This bar joins two wheel drives to the spine of a small clamped robot chassis; 500 are needed a year. Measure x along the bar and y across it, from its middle. Under each end lies a bracket flange, 46 mm wide, flat from x = 95 to 120.5 and ending at 125, with countersunk 3.2 mm holes at x = 102 and 114, y = ±11.5; these drives stay on for good. The spine, 38 mm wide, crosses on top and has 3.2 mm locating holes, 4 mm deep, at (−11.5, −11.5) and (11.5, 11.5). A hand clamp squeezes the crossing with 750 N. Each wheel, at x = ±164, pushes up with 33 N and sideways with 15 N at the floor, 80 mm below the bar. Use is indoors. The spine needs a T-slot, and the two should share one stock section.

The section is shared with the spine, so it is a 6063-T6 T-slot extrusion, 38 × 14 mm, sawn to 250 mm so that it ends flush with the brackets.

The slot faces up. That leaves the 4 mm floor underneath for four M3 threads, at x = ±102 and ±114 on the y = −11.5 line. Two screws per bracket are enough: the wheel's moment about the end of the flat flange is 33 × 43.5 + 15 × 80 = 2.6 N m, which puts about 130 N on the inner screw.

The spine rests on the lips. Two 2.98 mm holes are reamed through them for pressed 3 mm dowels, set on a diagonal to give the longest base for squareness.

Bending is greatest near the middle. At the dowel holes 33 × 152 + 15 × 87 = 6.3 N m acts on about 720 mm³, or 9 MPa.

The model, in FreeCAD:

```python
"""Far crossbar."""

import FreeCAD as App
import Part
from FreeCAD import Vector

BRACKET_HOLES_IN, LIP_Y = (11, 23), 11.5  # holes lie on the middle lines of the bars' lips
DOWEL_SEAT = 2.98
BAR_W, BAR_H, BAR_FLOOR, BAR_EDGE_R = 38, 14, 4, 0.5
SLOT_W, SLOT_H, SLOT_MOUTH = 30, 5.5, 15
LIP_T = BAR_H - BAR_FLOOR - SLOT_H
CROSSBAR_L = 250
FAR_BAR_HOLES = [(side * (CROSSBAR_L / 2 - x), -LIP_Y) for side in (1, -1) for x in BRACKET_HOLES_IN]  # under the near lip
CROSSING_DOWELS = [(-LIP_Y, -LIP_Y), (LIP_Y, LIP_Y)]


def bar_section(x):
    slot_top = BAR_FLOOR + SLOT_H
    right = [
        (BAR_W / 2, 0),
        (BAR_W / 2, BAR_H),
        (SLOT_MOUTH / 2, BAR_H),
        (SLOT_MOUTH / 2, slot_top),
        (SLOT_W / 2, slot_top),
        (SLOT_W / 2, BAR_FLOOR),
    ]
    left = [(-y, z) for y, z in reversed(right)]
    points = [Vector(x, y, z) for y, z in right + left]
    return Part.Face(Part.makePolygon(points + points[:1]))


bar = bar_section(-CROSSBAR_L / 2).extrude(Vector(CROSSBAR_L, 0, 0))
long_edges = [e for e in bar.Edges if abs(e.Length - CROSSBAR_L) < 1e-6]
bar = bar.makeFillet(BAR_EDGE_R, long_edges)

holes = [Part.makeCylinder(3 / 2, BAR_FLOOR, Vector(x, y, 0)) for x, y in FAR_BAR_HOLES]  # M3
holes += [Part.makeCylinder(DOWEL_SEAT / 2, LIP_T, Vector(x, y, BAR_H - LIP_T)) for x, y in CROSSING_DOWELS]
bar = bar.cut(holes)

result = bar
Part.show(result)
```
